Two identical side plates hold the camera in the nose of a racing quadcopter; please design that plate. 4,000 a year.

It stands upright between two decks 23 mm apart. Datum: the lower deck's top face, at the middle of the upper slot, x forward. The upper slot is 5.2 x 2.2 mm through a 2 mm deck. The lower one is 3.7 x 2.2 mm, centred at x = -0.75, through a 2.5 mm deck. A standoff's face is 4.8 mm ahead.

The camera is 19 x 19 mm and 11 mm deep, weighs 10 g, and hangs on an M2 side screw 4 mm behind its front face. Some have a second screw 6 mm above. It must tilt from level to 20 degrees up and stay where it is set. A hard landing at 20 g puts 2 N on the pair. The plate must stand by itself until the upper deck is fitted.

With so little load, the plate is mainly a matter of fit. It is routed from 2 mm carbon sheet, which suits the 2.2 mm slots, in one set-up with square edges.

Tabs at top and bottom trap it between the decks, so it needs no screws of its own. The body is 22.8 mm high, 0.2 less than the gap. The lower tab is 3.5 mm long with a shoulder ahead of it and one behind, and the plate's weight falls between them, so it stands alone. Small round reliefs let the shoulders seat, and the tabs' ends are bevelled by 0.4 mm to find their slots.

The pivot slot is 12.2 mm up. The camera's lower rear corner swings on a radius of 11.8 mm, and its upper front corner on 10.3 mm in the 10.8 left above. Its 4 mm of travel tilts a camera whose second screw sits in the short slanted slot above.

CAD program (OpenSCAD, mm):

```openscad
// Camera plate. Drawn flat: x forward from the upper tab's middle, y up from the deck.

$fn = 96;

BOTTOM_T = 2.5;
PLATE_T = 2;
CORNER_R = 0.65;  // tightest inside corner, a little over the finest cutter
M2_HOLE = 2.2;
POST_L = 23;
TAB_L = 5;
TAB_PLAY = 0.2;
TAB_LEAD = 0.4;
RELIEF_INSET = 0.4;
TOE_L = 1.5;  // a shoulder ahead of the lower tab, so that the plate stands by itself until the top plate is on
LOW_TAB_L = TAB_L - TOE_L;
LOW_TAB_H = BOTTOM_T - TAB_PLAY;
CHEEK_H = POST_L - TAB_PLAY;
CHEEK_TOP_W = 12.6;
CHEEK_TOP_R = 1.2;
CHEEK_KNEE_W = 10.7;
CHEEK_KNEE_H = 7.3;
CHEEK_KNEE_R = 7;
CHEEK_FOOT_W = 8;
CHEEK_FOOT_H = 3.4;
CHEEK_FOOT_R = 1.5;
PIVOT_SLOT_AT = [-3, 12.2];
PIVOT_SLOT_L = 6.2;
TILT_SLOT_AT = [-5.2, 18];
TILT_SLOT_L = 4.3;
TILT_SLOT_W = 2.8;
TILT_SLOT_ANGLE = 118;

eps = 0.01;
front = TAB_L / 2;
foot = [front - CHEEK_FOOT_W, CHEEK_FOOT_H];
knee = [front - CHEEK_KNEE_W, CHEEK_KNEE_H];
crown = [front - CHEEK_TOP_W, CHEEK_H];

function unit(v) = v / norm(v);

// Arc of radius r that rounds the corner between the points before and after it
function fillet(before, corner, after, r, steps = 24) =
    let (
        u = unit(before - corner),
        v = unit(after - corner),
        half = acos(u * v) / 2,
        centre = corner + unit(u + v) * r / sin(half),
        start = corner + u * r / tan(half) - centre,
        a = atan2(start[1], start[0]),
        sweep = sign(cross(corner - before, after - corner)) * (180 - 2 * half)
    )
    [for (i = [0:steps]) centre + r * [cos(a + sweep * i / steps), sin(a + sweep * i / steps)]];

module cheek() {
    polygon(concat(
        [[front, 0], [front, CHEEK_H]],
        fillet([front, CHEEK_H], crown, knee, CHEEK_TOP_R),
        fillet(crown, knee, foot, CHEEK_KNEE_R),
        fillet(knee, foot, [foot[0], 0], CHEEK_FOOT_R),
        [[foot[0], 0]]
    ));
}

// Tab from the origin up, with a lead chamfer on both corners of its end
module tab(l, h) {
    polygon([
        [0, 0], [l, 0], [l, h - TAB_LEAD], [l - TAB_LEAD, h],
        [TAB_LEAD, h], [0, h - TAB_LEAD]
    ]);
}

module slot(l, w) {
    hull()
        for (x = [-1, 1] * (l - w) / 2)
            translate([x, 0]) circle(d = w);
}

linear_extrude(PLATE_T)
    difference() {
        union() {
            cheek();
            translate([-front, 0]) {
                tab(TAB_L, POST_L + PLATE_T);
                translate([0, eps]) mirror([0, 1]) tab(LOW_TAB_L, LOW_TAB_H + eps);
            }
        }
        // reliefs let the shoulders seat
        for (at = [
            [-front - CORNER_R, 0],
            [-front - CORNER_R, CHEEK_H],
            [front - TOE_L + RELIEF_INSET, -RELIEF_INSET]
        ])
            translate(at) circle(CORNER_R);
        translate(PIVOT_SLOT_AT) slot(PIVOT_SLOT_L, M2_HOLE);
        translate(TILT_SLOT_AT) rotate(TILT_SLOT_ANGLE) slot(TILT_SLOT_L, TILT_SLOT_W);
    }
```
